- Job: hold the outer ring of a crossed roller bearing, 30 x 55 x 10 mm, up against the underside of a robot's turret floor. That underside is the datum; depths run down from it.
- The bearing's top face touches the floor. A motor shaft has already centred the bearing, so this part must be free to shift slightly before it is fixed.
- A fixed base plate lies 15 mm down. A fixed hub flange 37 mm across stands inside, from 10 mm down to the plate.
- Two M4 set screws in the hub, 13 mm down, point outward at 45° and 135°. A hexagon key must reach them from outside.
- Four screw heads, 9 mm across, at radius 40.8 in the floor must stay uncovered.
- The floor has six M3 threads for this part at radius 31, every 60° from 0°.
- Tipping moment 4 N m, weight 45 N; dry room.
- Yearly need: 400.

A round part with one precise bore is a turning job. I use 6061-T6, 70 mm across, which stays inside the floor's screw heads at radius 36.3.

The seat is 54.99 mm for a light press. It is 9.9 mm deep, so the ring stands 0.1 mm proud and is clamped when the screws pull up. A lip 4 mm thick with a 47 mm bore carries the ring from below and clears the hub flange by 5 mm all round. The total height of 13.9 mm leaves about 1 mm above the base plate.

Six M3 screws at radius 31 hold it. The tipping moment puts about 4 / (3 × 0.031) = 43 N on the worst one. Their 3.4 mm holes let the housing follow the shaft before tightening, and their heads are sunk 3.3 mm. Two notches, 5 mm wide and 3.3 mm high, let the key through to the set screws.

The model, in FreeCAD:

```python
"""Bearing housing. z = 0 is its lower face, 14 mm below the turret floor's underside; z points up to the floor."""

import math
import FreeCAD as App
import Part
from FreeCAD import Vector


def polar(r, angle):
    return (r * math.cos(math.radians(angle)), r * math.sin(math.radians(angle)))


def ring_of(r, first=45, count=4):
    return [polar(r, first + k * 360 / count) for k in range(count)]


CLEAR = {3: 3.4, 4: 4.5, 5: 5.5}
tight = 0.01  # a bearing's interference in its seat, N7
clamp_gap = 0.1
slew_od = 55
slew_w = 10
hub_flange_d = 37
base_key_angle = 45
base_set_angles = (0, 90)
housing_d, housing_bore, housing_lip = 70, 47, 4
housing_holes, housing_head_d, housing_head_h, key_way_w = ring_of(31, 0, 6), 6.2, 3.3, 5  # a hexagon key reaches the set screws through two notches
slew_seat = slew_od - tight


def drill(shape, points, d, depth):
    """Drills holes upwards from z = 0."""
    return shape.cut([Part.makeCylinder(d / 2, depth, Vector(x, y, 0)) for x, y in points])


def turned(profile):
    """Revolves a half section of (diameter, z) about z."""
    points = [Vector(d / 2, 0, z) for d, z in profile]
    section = Part.Face(Part.makePolygon(points + points[:1]))
    return section.revolve(Vector(0, 0, 0), Vector(0, 0, 1), 360)


housing_h = housing_lip + slew_w - clamp_gap
housing_profile = [(slew_od + 1, housing_h), (slew_seat, housing_h - 0.5), (slew_seat, housing_lip), (housing_bore, housing_lip), (housing_bore, 0)]
key_way_angles = [base_key_angle + a for a in base_set_angles]

housing = turned([*housing_profile, (housing_d, 0), (housing_d, housing_h)])
housing = drill(housing, housing_holes, CLEAR[3], housing_h)
housing = drill(housing, housing_holes, housing_head_d, housing_head_h)

key_way_l = housing_d - hub_flange_d
for a in key_way_angles:
    key_way = Part.makeBox(key_way_l, key_way_w, housing_head_h, Vector(housing_d / 2 - key_way_l / 2, -key_way_w / 2, 0))
    housing = housing.cut(key_way.rotated(Vector(0, 0, 0), Vector(0, 0, 1), a))

result = housing
Part.show(result)
```
